- Where: on the side face of a robot's forearm, under a cover whose ceiling is 30.8 mm above that face.
- What it does: holds the still end of two motor leads. Beyond it they roll in a flat loop each time the wrist bends.
- Datum: wrist axis on the side face; x rearward, y down, z outward.
- Leads: 4.5 mm thick, running along x at y 34, one at z 17 and one at z 22, held at x 61.
- They are held by an ordinary cable tie, 3.5 mm wide and 1 thick.
- Forearm: two M3 threads at x 50 and 58, y 18.
- Load: only the leads' own springiness, many times an hour.
- Grease and some oil mist. 600 a year.

The load is slight, but the tie has to pass behind a wall and come out above and below the leads. That takes two slots through the post, square to the screw holes in the foot, and a simple mould cannot release both. Printing in nylon powder forms them without a tool, and 600 a year does not call for one.

A post 10 mm long and 7 deep rises 28.5 mm, under the cover's ceiling. Its flat side stands at y 31.75, just where the leads' surface lies, so they rest on it without being bent aside.

Above and below the leads a slot for the tie runs from that side straight through the back of the post at y 24.75. Each slot is 4 mm wide and 1.3 high, half a millimetre and 0.3 more than the tie. At either end of a slot's width 3 mm of post remain.

The tie turns in the open behind the post. In a closed tunnel inside the post it would have to be pushed blind round two square corners, where a strip 1 mm thick in a tunnel 1.3 high has room for an inner radius of about 1 mm at most. The tie goes round post and leads, 11.5 by 10 mm, and its head sits in front of the leads, out of the way of the screws' key.

The foot is 3 mm thick and reaches forward and up from the post, which leaves both M3 heads free for a key.

CAD program (build123d, mm):

```python
"""Lead anchor. Holds the still end of the J6 leads' loop"""

import math
from collections import namedtuple
from build123d import *

X, Y, Z = Vector(1, 0, 0), Vector(0, 1, 0), Vector(0, 0, 1)
CUT = Mode.SUBTRACT
PITCH = {3: 0.5, 4: 0.7, 5: 0.8, 6: 1, 8: 1.25, 10: 1.5, 12: 1.75, 14: 2, 25: 1.5}  # M25: a gland's thread
CLEARANCE = {3: 3.4, 4: 4.5, 5: 5.5, 6: 6.6, 8: 9, 10: 11, 12: 13.5, 14: 15.5, 16: 18}
Holes = namedtuple("Holes", "spots way d depth thread through sink fine", defaults=(0, False, None, 0))


def facing(way, at=(0, 0, 0)):
    """The plane through at that looks along way."""
    return Plane(at, x_dir=Y if abs(way.X) > 0.5 and abs(way.Y) < 0.5 else X, z_dir=way)


def tapped(spots, way, m, depth, through=False):
    return Holes([Vector(p) for p in spots], way, m, depth, m, through)


def clear(spots, way, m, depth, sink=None):
    return Holes([Vector(p) for p in spots], way, CLEARANCE[m], depth, 0, True, sink)


def pitch_of(holes):
    return holes.fine or PITCH.get(holes.thread, 0)


def tap_drill(m, fine=0):
    return round(m - (fine or PITCH[m]) + 0.01, 1)


def drilled_depth(holes):
    return holes.depth + 3 * pitch_of(holes) if holes.thread and not holes.through else holes.depth


TIE_WIDE = 3.5
TIE_T = 1
FORK_HALF = 70
J6_LEAD_D = 4.5
REEL_R = 34
REEL_TIERS = (87, 92)
REEL_FLOOR = 82
ANCHOR_X = 61
ANCHOR_FOOT, ANCHOR_FOOT_T, ANCHOR_L, ANCHOR_DEEP = ((45, 66), (-32, -12)), 3, 10, 7
FORK_ANCHOR_TAPS = tapped([(x, FORK_HALF, -18) for x in (50, 58)], Y, 3, 9)


def outline(on, points):
    """A polygon on a plane; a third number rounds that corner."""
    with BuildSketch(on) as sketch:
        Polygon(*[p[:2] for p in points], align=None)
        for p in points:
            if len(p) > 2:
                fillet(sketch.vertices().sort_by_distance((p[0], p[1], 0))[0], p[2])
    return sketch.sketch


def oblong(on, wide, high, radius=0, bevel=0):
    with BuildSketch(on) as sketch:
        RectangleRounded(wide, high, radius) if radius else Rectangle(wide, high)
        if bevel:
            chamfer(sketch.vertices(), bevel)
    return sketch.sketch


def spin(profile, on=Plane.XY, mode=Mode.ADD):
    """Revolves a profile of (radius, height) about the plane's normal."""
    return revolve(outline(Plane(on.origin, x_dir=on.x_dir, z_dir=-on.y_dir), profile), Axis(on.origin, on.z_dir), mode=mode)


def block(xs, ys, zs, mode=Mode.ADD, radius=0):
    extrude(oblong(facing(Z, (sum(xs) / 2, sum(ys) / 2, zs[0])), xs[1] - xs[0], ys[1] - ys[0], radius), zs[1] - zs[0], mode=mode)


def drill(*groups):
    for holes in groups:
        r, deep = holes.d / 2, drilled_depth(holes)
        core = tap_drill(holes.thread, holes.fine) / 2 if holes.thread else r
        mouth = [(holes.sink[0] / 2, 0), (holes.sink[0] / 2, -holes.sink[1]), (r, -holes.sink[1])] if holes.sink else [(r, 0)]
        below = [(core, -holes.depth), (core, -deep)] if deep > holes.depth else []
        point = 0 if holes.through else core * math.tan(math.radians(31))
        tool = spin([(0, 0), *mouth, (r, -holes.depth), *below, (0, -deep - point)], mode=Mode.PRIVATE)
        with Locations(*[facing(holes.way, p) for p in holes.spots]):
            add(tool, mode=CUT)


REEL_DRUM = REEL_R - J6_LEAD_D / 2
REEL_LOW, REEL_MIDDLE = REEL_FLOOR - FORK_HALF, sum(REEL_TIERS) / 2 - FORK_HALF
LOOP_HALF = REEL_TIERS[1] - REEL_TIERS[0]  # from the leads' middle to each slot


def tie_slots():
    """Over and under the leads, straight through the post: the tie turns in the open behind it."""
    wide, high = TIE_WIDE + 0.5, TIE_T + 0.3
    for z in (REEL_MIDDLE - LOOP_HALF - high, REEL_MIDDLE + LOOP_HALF):
        block((ANCHOR_X - wide / 2, ANCHOR_X + wide / 2), (REEL_DRUM - ANCHOR_DEEP - 1, REEL_DRUM + 1), (z, z + high), CUT)


xs, zs = ANCHOR_FOOT
with BuildPart() as part:
    block(xs, (-zs[1], -zs[0]), (0, ANCHOR_FOOT_T), radius=3)
    block((ANCHOR_X - ANCHOR_L / 2, ANCHOR_X + ANCHOR_L / 2), (REEL_DRUM - ANCHOR_DEEP, REEL_DRUM), (0, 2 * REEL_MIDDLE - REEL_LOW + 1.5), radius=2)
    tie_slots()
    drill(clear([(p.X, -p.Z, ANCHOR_FOOT_T) for p in FORK_ANCHOR_TAPS.spots], Z, 3, ANCHOR_FOOT_T))

result = part.part
```
